We need one side of the fork that holds a 5 t drive wheel. Origin: the axle at the plate's wheel-side face, seen from outside; x right, y up.

- Stub axle: Ø129.98, flange 14 mm thick and Ø191.5 with a flat at x = 76. Five M10 on a 168 mm circle, every 60° but 0°.
- Deck: underside at y = 275. M12 screws from above at x = ±104, ±136, ±163, 14 mm from the face; 8 mm dowel at x = 68, 17 mm from it.
- Cross bars: M8 at x = ±122, ±150 and 8 mm dowels at x = ±88, all at y = 254.
- Leads pass over y = 246, 106 mm wide, from below outside.
- Hub drain plug at y = −125.
- Steering motor 39.9 mm from the face; floor clearance ends at y = −170.

Load: 24.5 kN upward, 34 mm inboard, in turns 57 kN with 20 kN outward; 2.8 kN·m peak about the axle. Running straight, lean under 0.2 mm, 243 mm below the bars. 200 a year.

Stiffness sets the thickness. The load acts 51 mm from the middle of a 34 mm plate, so it bends it with 1.25 kN·m. At 350 mm wide it leans by ML²/2EI = 0.15 mm; at 20 mm thick it would lean 0.65 mm. Stress is low, about 27 MPa at the lead notch and 42 MPa in turns, so plain C45 does. It is flame cut and milled.

The foot follows a 175 mm radius, cut flat at y = −160 for floor clearance. The stub's flange sinks into a 14 mm recess with a matching flat, 0.1 mm clear. That flat keys the stub against the drive's reaction, so the five M10 needn't hold it by friction alone.

The lead notch slopes down toward the outside, 30° off the plate's face, so the leads don't bend over a square edge. Screw heads for the cross bars are sunk, and a Ø20 port reaches the drain plug.

CAD program (FreeCAD, mm):

```python
"""Brake plate."""

import math
import FreeCAD as App
import Part
from FreeCAD import Vector

PITCH = {5: 0.8, 6: 1, 8: 1.25, 10: 1.5, 12: 1.75}  # ISO 261 coarse threads
TAP_DRILL = {5: 4.2, 6: 5, 8: 6.8, 10: 8.5, 12: 10.2}
CLEARANCE = {5: 5.5, 8: 9, 10: 11, 12: 13.5}  # ISO 273
COUNTERBORE = {5: (9, 6), 8: (14.5, 9), 10: (17.5, 11), 12: (20, 13)}  # across, deep
LEAD_IN = 0.5
SLIP = 0.04
RUN = 0.02
DOWEL_PRESS = 0.02
DOWEL_PLAY = 0.03
WHEEL_D = 460
AXLE_Z = WHEEL_D / 2
DECK_Z = 505
DECK_SCREW_Y = (-163, -136, -104, 104, 136, 163)
DECK_DOWEL_Y = 68
DOWEL_D = 8
DOWEL_L = 24
DOWEL_DEPTH = DOWEL_L / 2 + 1
PLATE_IN, PLATE_T, PLATE_R, PLATE_FLAT, PLATE_EDGE = 104, 34, 175, 160, 2
PLATE_TOP = DECK_Z - AXLE_Z
PLATE_MID = PLATE_IN + PLATE_T / 2
DECK_SCREW_X = PLATE_MID - 3  # inboard, so that 2.4 t of side force at the tread leaves the plates' roots shut
BAR_H = 31.5
BAR_SCREW_Y = (122, 150)
BAR_SCREW_Z = 484
BAR_DOWEL_Y = 88  # these dowels bring the two plates' bores in line
CHANNEL_W, NOTCH_CORNER, NOTCH_LAND, RAMP_ANGLE, RAMP_CORNER = 106, 11, 4, 30, 10
NOTCH_FLOOR = 476 - AXLE_Z
DECK_THREAD = 24
FILL_PORT_R = 125
FILL_PORT_D = 20
PORT_ANGLES = (330, 270)  # filling and level port in the motor plate, drain port in the brake plate
HUB_SEAL = (130, 180, 12)
BRAKE_FLANGE_D = 192
SPIGOT_FLANGE_T = 14
FLAT_AT = 76
FLAT_PLAY = 0.1
RECESS_CORNER = 11
BRAKE_SPIGOT_PCD = 168


def polar(r, angle):
    return r * math.cos(math.radians(angle)), r * math.sin(math.radians(angle))


def angles(count, start=0):
    return [start + 360 * k / count for k in range(count)]


def bolt_circle(pcd, count, start=0):
    return [polar(pcd / 2, a) for a in angles(count, start)]


BAR_BOLTS = [(side * y, BAR_SCREW_Z - AXLE_Z) for side in (1, -1) for y in BAR_SCREW_Y]
BAR_DOWELS = [(side * BAR_DOWEL_Y, BAR_SCREW_Z - AXLE_Z) for side in (1, -1)]
DRAIN_PORT = polar(FILL_PORT_R, PORT_ANGLES[1])
BRAKE_SPIGOT_BOLTS = bolt_circle(BRAKE_SPIGOT_PCD, 6)[1:]  # the sixth place falls on the flat


def at(points, z=0, flip=False):
    """Places on the face at height z; a flipped one looks down."""
    turn = App.Rotation(Vector(1, 0, 0), 180 if flip else 0)
    return [App.Placement(Vector(x, y, z), turn) for x, y in points]


def drill(plate, places, d, depth, mouth=0.0):
    """Holes into the face at each place, with a chamfered mouth."""
    for place in places:
        hole = Part.makeCylinder(d / 2, depth, Vector(0, 0, -depth))
        plate = plate.cut(hole.transformed(place.toMatrix()))
        if mouth:
            cone = Part.makeCone(d / 2, d / 2 + mouth, mouth, Vector(0, 0, -mouth))
            plate = plate.cut(cone.transformed(place.toMatrix()))
    return plate


def core_depth(size, thread):
    return thread + 3 * PITCH[size]


def tap(plate, places, size, thread):
    """Blind tapped holes, drilled three pitches deeper."""
    plate = drill(plate, places, size, thread)
    return drill(plate, places, TAP_DRILL[size], core_depth(size, thread))


def counterbore(plate, places, size, depth):
    """Clearance holes with sunk heads for socket screws."""
    plate = drill(plate, places, CLEARANCE[size], depth)
    return drill(plate, places, *COUNTERBORE[size])


def plate_outline():
    """A side plate from outside, with the axle at the origin."""
    low = math.degrees(math.asin(PLATE_FLAT / PLATE_R))
    top_left, top_right = Vector(-PLATE_R, PLATE_TOP, 0), Vector(PLATE_R, PLATE_TOP, 0)
    left, right = Vector(-PLATE_R, 0, 0), Vector(PLATE_R, 0, 0)
    low_left, low_right = Vector(*polar(PLATE_R, 180 + low), 0), Vector(*polar(PLATE_R, -low), 0)
    edges = [
        Part.LineSegment(top_left, top_right).toShape(),
        Part.LineSegment(top_right, right).toShape(),
        Part.Arc(right, Vector(*polar(PLATE_R, -low / 2), 0), low_right).toShape(),
        Part.LineSegment(low_right, low_left).toShape(),
        Part.Arc(low_left, Vector(*polar(PLATE_R, 180 + low / 2), 0), left).toShape(),
        Part.LineSegment(left, top_left).toShape(),
    ]
    return Part.Face(Part.Wire(edges))


def top_edge(points, station):
    """Places on a side plate's top edge."""
    turn = App.Rotation(Vector(1, 0, 0), -90)
    return [App.Placement(Vector(x, PLATE_TOP, station - PLATE_IN), turn) for x in points]


def flatted(d, flat, corner):
    """A disc with a flat on its +X side."""
    r = d / 2
    x = flat - corner
    y = math.sqrt((r - corner) ** 2 - x ** 2)
    angle = math.degrees(math.atan2(y, x))
    dx, dy = polar(corner, angle / 2)
    flat_low, flat_high = Vector(flat, -y, 0), Vector(flat, y, 0)
    disc_low, disc_high = Vector(*polar(r, -angle), 0), Vector(*polar(r, angle), 0)
    edges = [
        Part.LineSegment(flat_low, flat_high).toShape(),
        Part.Arc(flat_high, Vector(x + dx, y + dy, 0), disc_high).toShape(),
        Part.Arc(disc_high, Vector(-r, 0, 0), disc_low).toShape(),
        Part.Arc(disc_low, Vector(x + dx, -y - dy, 0), flat_low).toShape(),
    ]
    return Part.Face(Part.Wire(edges))


def flange_recess():
    return flatted(BRAKE_FLANGE_D, FLAT_AT + FLAT_PLAY, RECESS_CORNER)


def rounded_block(width, height, corner, z, depth):
    """A block standing on the X axis, with its edges along Z rounded."""
    block = Part.makeBox(width, height, depth, Vector(-width / 2, 0, z))
    upright = [e for e in block.Edges if abs(e.Vertexes[0].Z - e.Vertexes[-1].Z) > 1e-6]
    return block.makeFillet(corner, upright)


def side_plate(port):
    """What both side plates have: the spigot's bore, the cable notch, an oil port, and holes for cross bars and deck."""
    plate = plate_outline().extrude(Vector(0, 0, PLATE_T))
    rim = [e for e in plate.Edges if all(abs(v.Z - PLATE_T) < 1e-6 for v in e.Vertexes)]
    plate = plate.makeChamfer(PLATE_EDGE, rim)

    notch = rounded_block(CHANNEL_W, 2 * BAR_H, NOTCH_CORNER, 0, PLATE_T)
    plate = plate.cut(notch.translated(Vector(0, NOTCH_FLOOR, 0)))

    ramp = rounded_block(CHANNEL_W - 2 * SLIP, 100, RAMP_CORNER, -100, 200)
    slope = App.Placement(Vector(0, NOTCH_FLOOR, NOTCH_LAND), App.Rotation(Vector(1, 0, 0), 90 - RAMP_ANGLE))
    plate = plate.cut(ramp.transformed(slope.toMatrix()))

    plate = drill(plate, at([(0, 0)], PLATE_T - SPIGOT_FLANGE_T), HUB_SEAL[0] + RUN, PLATE_T, LEAD_IN)
    plate = drill(plate, at([port], PLATE_T), FILL_PORT_D, PLATE_T)
    plate = counterbore(plate, at(BAR_BOLTS, PLATE_T), 8, PLATE_T)
    plate = drill(plate, at(BAR_DOWELS, flip=True), DOWEL_D + DOWEL_PLAY, DOWEL_DEPTH, LEAD_IN)
    plate = tap(plate, top_edge(DECK_SCREW_Y, DECK_SCREW_X), 12, DECK_THREAD)
    plate = drill(plate, top_edge([DECK_DOWEL_Y], PLATE_MID), DOWEL_D - DOWEL_PRESS, DOWEL_DEPTH, LEAD_IN)
    return plate.removeSplitter()


plate = side_plate(DRAIN_PORT)
recess = flange_recess().translated(Vector(0, 0, PLATE_T)).extrude(Vector(0, 0, -SPIGOT_FLANGE_T))
plate = plate.cut(recess).removeSplitter()
recess_rim = [
    e for e in plate.Edges
    if all(abs(v.Z - PLATE_T) < 1e-5 and math.hypot(v.X, v.Y) < BRAKE_FLANGE_D / 2 + 0.01 for v in e.Vertexes)
]
plate = plate.makeChamfer(LEAD_IN, recess_rim)
plate = drill(plate, at(BRAKE_SPIGOT_BOLTS, PLATE_T), 10, PLATE_T)

result = plate.removeSplitter()
Part.show(result)
```
